Job: hang a safety laser scanner in an opening of a robot's steel shelf, and let a fitter level its scan plane. Datum: the shelf's top face and the scanner's vertical axis, on the robot's middle plane.

- Scanner: 0.8 kg, foot 80 x 80 mm, to sit 21 mm below the shelf's top. Four M5 threads in the foot: 8 mm behind and 30 mm ahead of the axis, 30 mm to each side.
- Opening: 96 mm wide, from 44 mm behind the axis forward. A wall closes it 42 mm ahead.
- The shelf has an M5 thread on each side, 11 mm ahead of the axis and 61 mm out.
- A 12 mm plate lies on the shelf up to 20 mm behind the axis.
- The setting must hold over floor joints.
- Indoor use; 150 a year.

The scanner sits below the shelf but must be levelled from above, so I make a top hat: a floor under the scanner, two legs and two brims over the shelf. It is 3 mm S235, laser cut and folded four times; the brims' holes are drilled and tapped afterwards.

The legs are 86 mm apart inside, 3 mm clear of the scanner on each side, and 92 mm outside, 2 mm clear of the opening. From front to back the cradle is 56 mm long, which fits between the plate behind and the wall ahead.

Four M5 jack screws in the brims stand on the shelf, 122 mm apart across and 42 mm along, and hold the brims 3 mm up. One screw on each side, midway between two jacks, pulls the brim down, so the setting is locked without a shim. A quarter turn of the front pair, 0.2 mm, tilts the plane by about 0.3 degrees.

The model, in build123d:

```python
"""Scanner cradle. A top hat that hangs the scanner in the shelf's well. It stands on four jack screws, by which the scan plane is levelled, and two screws pull it down on them.

x points ahead, y to the left, z up from the floor; the shelf's top is at z = 104, and the scanner's axis at x = 349, y = 0."""

from build123d import *

SCAN_Z = 150
SCANNER_X = 349
SCANNER_BODY = (80, 55)
SCANNER_BEAM = 67
SCANNER_HOLES = [(x, y) for x in (-8, 30) for y in (-30, 30)]
CRADLE_X, CRADLE_HALF, CRADLE_LIFT, LEVEL_SCREWS_Y, JACK_PITCH = (332, 388), 70, 3, 61, 42  # lift: the gap under its flanges, in which it is levelled
CASTER_H = 100
BASE_T = 4
SHELF_TOP = CASTER_H + BASE_T
PLATE_T = 3
CLEAR = {3: 3.4, 4: 4.5, 5: 5.5, 6: 6.6, 8: 9}  # ISO 273 medium
CUT = Mode.SUBTRACT
X = Vector(1, 0, 0)
Z = Vector(0, 0, 1)


def span(size, middle=0):
    return middle - size / 2, middle + size / 2


def grid(xs, ys):
    return [(x, y) for x in xs for y in ys]


def level(z):
    return Plane.XY.offset(z)


def end_view(x):
    """A plane with sketch coordinates (y, z); it faces +x."""
    return Plane.YZ.offset(x)


def bores(d, plane, spots, depth, mode=CUT):
    """Holes from a plane: along its normal, or against it if depth is negative."""
    with BuildSketch(plane) as circles:
        with Locations(*spots):
            Circle(d / 2)
    extrude(circles.sketch, amount=depth, dir=plane.z_dir, mode=mode)


def outline(plane, points):
    """A closed sketch through (u, v) or (u, v, corner radius)."""
    clockwise = sum(a[0] * b[1] - a[1] * b[0] for a, b in zip(points, [*points[1:], points[0]])) < 0
    with BuildSketch() as flat:
        Polygon(*[p[:2] for p in points[::-1 if clockwise else 1]], align=None)
        for p in points:
            if len(p) > 2:
                fillet(flat.vertices().sort_by_distance((*p[:2], 0))[0], p[2])
    return plane * flat.face()


def folded(plane, line, t, r=None):
    """The section of a sheet whose middle follows a line, bent at each corner to the inside radius r (one thickness if left out)."""
    points = [Vector(*p) for p in line]
    ways = [(b - a).normalized() for a, b in zip(points, points[1:])]
    faces = {1: [], -1: []}
    for point, before, after in zip(points, [ways[0], *ways], [*ways, ways[-1]]):
        mitre, turn = Z.cross(before + after) * (t / 2 / (1 + before.dot(after))), before.cross(after).Z
        for side, face in faces.items():
            radius = [(r or t) + (t if side * turn < 0 else 0)] if abs(turn) > 1e-6 else []
            face.append((*tuple(point + mitre * side)[:2], *radius))
    return outline(plane, faces[1] + faces[-1][::-1])


PULL_SCREWS, JACK_SCREWS = (grid(xs, (LEVEL_SCREWS_Y, -LEVEL_SCREWS_Y)) for xs in ([sum(CRADLE_X) / 2], span(JACK_PITCH, sum(CRADLE_X) / 2)))
SCANNER_Z = SCAN_Z - SCANNER_BEAM
CRADLE_TOP = SHELF_TOP + CRADLE_LIFT + PLATE_T
SCANNER = Pos(SCANNER_X, 0, SCANNER_Z)

t, (rear, front) = PLATE_T, CRADLE_X
leg, brim, floor = SCANNER_BODY[0] / 2 + 1.5 * t, CRADLE_TOP - t / 2, SCANNER_Z - t / 2
with BuildPart() as cradle:
    extrude(folded(end_view(rear), [(-CRADLE_HALF, brim), (-leg, brim), (-leg, floor), (leg, floor), (leg, brim), (CRADLE_HALF, brim)], t), amount=front - rear, dir=X)
    bores(CLEAR[5], Plane(SCANNER), SCANNER_HOLES, -t)
    bores(CLEAR[5], level(CRADLE_TOP), PULL_SCREWS, -t)
    bores(5, level(CRADLE_TOP), JACK_SCREWS, -t)

result = cradle.part
```
